- Insulates a motor coil from the steel of its slot. The winding runs on a 200 V inverter and is built to class F, 155 °C.
- Stack: 120 mm long, 24 slots, so 144,000 liners a year.
- Slot, measured from the motor's axis: it begins at 38.3 mm, where it is 6.45 wide, widens outward between flanks at 15° to each other, and ends at 50 in a round floor of radius 4.18. The opening to the bore is 2.8 wide.
- The coil is drawn in through that opening. A U-shaped wedge then closes it, with legs that lap 2.5 inside the liner.
- Beyond the stack, end turns cross sideways from 3 mm off its end faces.
- Varnish fills the gaps afterwards. Every tenth of a millimetre of liner takes room from the copper.

One open trough of film covers both flanks and the floor, and leaves the mouth free for the wire. The wedge's legs lap its edges later, so no straight path to the steel remains.

The film is polyester. Polyester alone is doubtful at 155 °C, so it is faced with aramid paper, and is 0.25 mm thick with its facing. A thicker film would be tougher but would cost copper on both flanks. Outside it I leave 0.04 mm for varnish, which bonds it to the stack and helps the heat across.

The liner is 125 mm long and stands out 2.5 at each end. The sharp edge of the last lamination is where a wire would chafe through, and the cuff covers it, yet ends 0.5 short of the crossing end turns.

Each liner starts as a flat strip of about 28 x 125, cut on a steel-rule die and folded hot over a form, so that it keeps its shape in the slot.

The model, in FreeCAD:

```python
"""Slot liner."""

from math import cos, radians, sin, tan

import FreeCAD as App
import Part
from FreeCAD import Vector

FILM_T = 0.25
LAMINATION_T = 0.5
LAMINATIONS = 240
STACK_L = LAMINATIONS * LAMINATION_T
SLOTS = 24
TOOTH_W = 3.6
SLOT_FROM = 38.3
SLOT_TO = 50
VARNISH = 0.04
SLOT_ANGLE = 360 / SLOTS
CUFF = 2.5


def lean(length, angle):
    return length * tan(radians(angle))


FLANK = SLOT_ANGLE / 2
SLOT_R = (SLOT_TO * sin(radians(FLANK)) - TOOTH_W / 2) / (1 + sin(radians(FLANK)))  # the round floor meets both flanks
WEDGE_FROM = SLOT_FROM + VARNISH
LINING = VARNISH + FILM_T


def slot_half(x, inset=0):
    """Half of a slot's width at x from the axis; the teeth have parallel flanks."""
    return lean(x, FLANK) - (TOOTH_W / 2 + inset) / cos(radians(FLANK))


def slot_outline(start, inset=0):
    """A slot along x, from start outward, less inset on its flanks and floor."""
    r = SLOT_R - inset
    x = SLOT_TO - SLOT_R - r * sin(radians(FLANK))
    y = r * cos(radians(FLANK))
    floor = Part.Arc(Vector(x, -y, 0), Vector(SLOT_TO - inset, 0, 0), Vector(x, y, 0))
    sides = Part.makePolygon([
        Vector(x, y, 0),
        Vector(start, slot_half(start, inset), 0),
        Vector(start, -slot_half(start, inset), 0),
        Vector(x, -y, 0),
    ])
    return Part.Face(Part.Wire([floor.toShape()] + sides.Edges))


length = Vector(0, 0, STACK_L + 2 * CUFF)
liner = slot_outline(WEDGE_FROM, VARNISH).extrude(length)
liner = liner.cut(slot_outline(SLOT_FROM, LINING).extrude(length))

result = liner.translated(Vector(0, 0, -CUFF))
Part.show(result)
```
